Needed: the chamber that divides one air supply among the five digits of a rehabilitation glove. It hangs behind the wrist inside a light case.

Datum: the centre of the joint with its lid.

- The ABS lid closes the open side permanently and airtight. It has a flat face, and a locating tongue 48.6 by 5.6 mm outside and 1.5 mm deep.
- Five soft tubes, 5 mm outside and 3 mm bore, are pushed on opposite the lid. They stand in a row at 11 mm pitch, the middle one on centre.
- Two posts of the case press on the front face, 7 mm from the joint and 16.5 mm either side of centre.
- The case leaves 57 by 12 mm around the chamber.
- Pressure runs from -0.6 bar to 1.4 bar.
- The tubes may be tugged in use, and must not slip off at full pressure.
- The narrowest point elsewhere in the air line is 1.35 mm, and this part should not be tighter.
- 20,000 a year.

An airtight, permanent joint between two ABS parts can be welded ultrasonically, so I mould the gallery in ABS and prepare its rim for that.

The body is 52 by 9 by 7 mm with 1.5 mm walls. The room inside is 49 by 6 mm at the rim, which leaves 0.2 mm round the lid's tongue. This gap also takes the weld's flash.

The air can reach the weld in the middle of the rim, so at 1.4 bar it pushes on the lid with up to 50.5 × 7.5 × 0.14 = 53 N. Spread over about 112 mm of weld, that is under 0.5 N per mm. A ridge 0.3 mm high and 0.6 mm wide runs round the middle of the rim. It melts first and makes the seal.

The five barbs are 7 mm long with 3.8 mm crests, which stretch the 3 mm tubes firmly. Their noses are 2.6 mm and lead into the bore. The passages are 1.6 mm at the tip and narrow to 1.42 mm at the room.

The mould parts through the barbs. One slide forms the room and ridge, the other carries the five passage pins.

CAD program (CadQuery, mm):

```python
"""Gallery. As moulded, with a ridge round its rim. The ultrasonic weld melts this into the lid, until the lid lies on the rim;
the gap round the lid's tongue takes the flash."""

from math import radians, tan
import cadquery as cq

DIGITS = ("Thumb", "Index", "Middle", "Ring", "Little")
DRAFT = 0.6
LEAN = tan(radians(DRAFT))
SHANK, CREST, NOSE, LENGTH, PASSAGE = 3.5, 3.8, 2.6, 7, 1.6
PORT_PITCH = 11
GALLERY_X, GALLERY_L, GALLERY_W, GALLERY_H, GALLERY_WALL = -7, 7, 52, 9, 1.5
RIDGE_H, RIDGE_W, RIDGE_TIP = 0.3, 0.6, 0.1  # the energy director of the gallery's weld, of 80 degrees


def barb_outline(root=0):
    """The outside of a hose barb along x, from its root to its tip."""
    ridge, tip = root + 0.45 * LENGTH, root + LENGTH
    return [(root, SHANK / 2 + (ridge - root) * LEAN), (ridge - 0.3, SHANK / 2), (ridge, CREST / 2),
            (tip - (SHANK - NOSE), SHANK / 2), (tip, NOSE / 2)]


def barb(sunk=0.5):
    outline = barb_outline()
    return (
        cq.Workplane("XY")
        .polyline([(-sunk, 0), (-sunk, outline[0][1] + sunk * LEAN), *outline[1:], (LENGTH, 0)])
        .close()
        .revolve(360, (0, 0, 0), (1, 0, 0))
    )


def passage(wall):
    """The way through a barb and the wall behind it, widest at the barb's tip."""
    return cq.Workplane("YZ", origin=(LENGTH, 0, 0)).circle(PASSAGE / 2).extrude(-LENGTH - wall, taper=DRAFT)


PORTS_Y = {digit: (k - 2) * PORT_PITCH for k, digit in enumerate(DIGITS)}
LID_X = GALLERY_X + GALLERY_L

gallery = (
    cq.Workplane("YZ", origin=(LID_X, 0, 0))
    .rect(GALLERY_W, GALLERY_H)
    .extrude(-GALLERY_L)
    .edges("|X")
    .fillet(3)
    .faces("<X")
    .edges()
    .fillet(1.8)
)

mouth = (
    cq.Sketch()
    .rect(GALLERY_W - 2 * GALLERY_WALL, GALLERY_H - 2 * GALLERY_WALL)
    .vertices()
    .fillet(3 - GALLERY_WALL)
)
pocket = (
    cq.Workplane("YZ", origin=(LID_X, 0, 0))
    .placeSketch(mouth)
    .extrude(GALLERY_WALL - GALLERY_L, taper=DRAFT)
)
gallery = gallery.cut(pocket)

seam_y, seam_z, seam_r = (GALLERY_W - GALLERY_WALL) / 2, (GALLERY_H - GALLERY_WALL) / 2, 3 - GALLERY_WALL / 2
seam = (
    cq.Workplane("YZ", origin=(LID_X, 0, 0))
    .moveTo(0, seam_z)
    .lineTo(seam_y - seam_r, seam_z)
    .tangentArcPoint((seam_y, seam_z - seam_r), relative=False)
    .lineTo(seam_y, seam_r - seam_z)
    .tangentArcPoint((seam_y - seam_r, -seam_z), relative=False)
    .lineTo(seam_r - seam_y, -seam_z)
    .tangentArcPoint((-seam_y, seam_r - seam_z), relative=False)
    .lineTo(-seam_y, seam_z - seam_r)
    .tangentArcPoint((seam_r - seam_y, seam_z), relative=False)
    .close()
)
ridge = (
    cq.Workplane("XZ", origin=(LID_X, 0, seam_z))
    .polyline([(0, -RIDGE_W / 2), (RIDGE_H, -RIDGE_TIP / 2), (RIDGE_H, RIDGE_TIP / 2), (0, RIDGE_W / 2)])
    .close()
    .sweep(seam)
)
gallery = gallery.union(ridge)

port = barb().rotate((0, 0, 0), (0, 0, 1), 180)
bore = passage(2 * GALLERY_WALL).rotate((0, 0, 0), (0, 0, 1), 180)
for y in PORTS_Y.values():
    gallery = gallery.union(port.translate((GALLERY_X, y, 0))).cut(bore.translate((GALLERY_X, y, 0)))

result = gallery
```
